- A link with a ball-jointed eye holds a machine's head upright. The eye sits between two steel plates, and one of these parts on each side keeps it in the middle.
- From the eye's centre plane, the plates' inner faces are at 19 mm and their outer faces at 24 mm. The ball is 16 mm wide and should have 0.5 mm of side play in all.
- An M12 bolt passes through plates and ball.
- The link pushes and pulls with about 2 kN.
- The eye is dropped in from above by one person, with the parts already in place.
- Dirty and wet; no lubrication.
- Needed: 600 a year.

Between bare plates the bolt, which is threaded throughout, would span 38 mm, and 2 kN in the middle would bend it to 19 N m / 109 mm³ = 174 MPa. If the supports reach almost to the ball, the span is 16.5 mm and the stress 76 MPa.

So each spacer stands 10.75 mm in from its plate, up to 8.25 mm from the centre plane. That leaves 0.25 mm each side of the ball. A 17 mm spigot, as long as the plate is thick, locates it in a hole; the 22 mm shoulder sets the depth, and it is welded there. Nothing is loose when the eye goes in.

The nose tapers from 22 to 16 mm over 2 mm, to lead the ball between the pair. The 12.2 mm bore is reamed through both spacers after welding, so that the bolt passes freely.

It is turned from bright S235 bar, which welds well. The bore is masked when the frame is painted.

The model, in CadQuery:

```python
"""Ear spacer. z = 0 is the face of its nose, 8.25 mm from the eye's centre plane; z points toward the plate."""

import cadquery as cq

SPACER_BORE = 12.2
SPACER_D = 22
SPACER_SPIGOT = 17
EYE_GAP = 16.5
A_T = 5
A_EAR_Y = 24


def turned(profile):
    """Corners (radius, z), revolved about z."""
    return cq.Workplane("XZ").polyline(profile).close().revolve(360, (0, 0, 0), (0, 1, 0))


EAR_SPACER = (A_EAR_Y - A_T - EYE_GAP / 2, A_T)


def spacer_outside(length, t):
    """From the tapered nose that leads the eye in, to the end of the spigot in the plate."""
    r, spigot = SPACER_D / 2, SPACER_SPIGOT / 2
    return [(spigot - 0.5, 0), (r, 2), (r, length), (spigot, length), (spigot, length + t - 0.4), (spigot - 0.4, length + t)]


def spacer_inside(length, t):
    r = SPACER_BORE / 2
    return [(r + 0.5, 0), (r, 0.5), (r, length + t - 0.5), (r + 0.5, length + t)]


def make_spacer(length, t):
    return turned(spacer_outside(length, t) + spacer_inside(length, t)[::-1])


result = make_spacer(*EAR_SPACER)
```
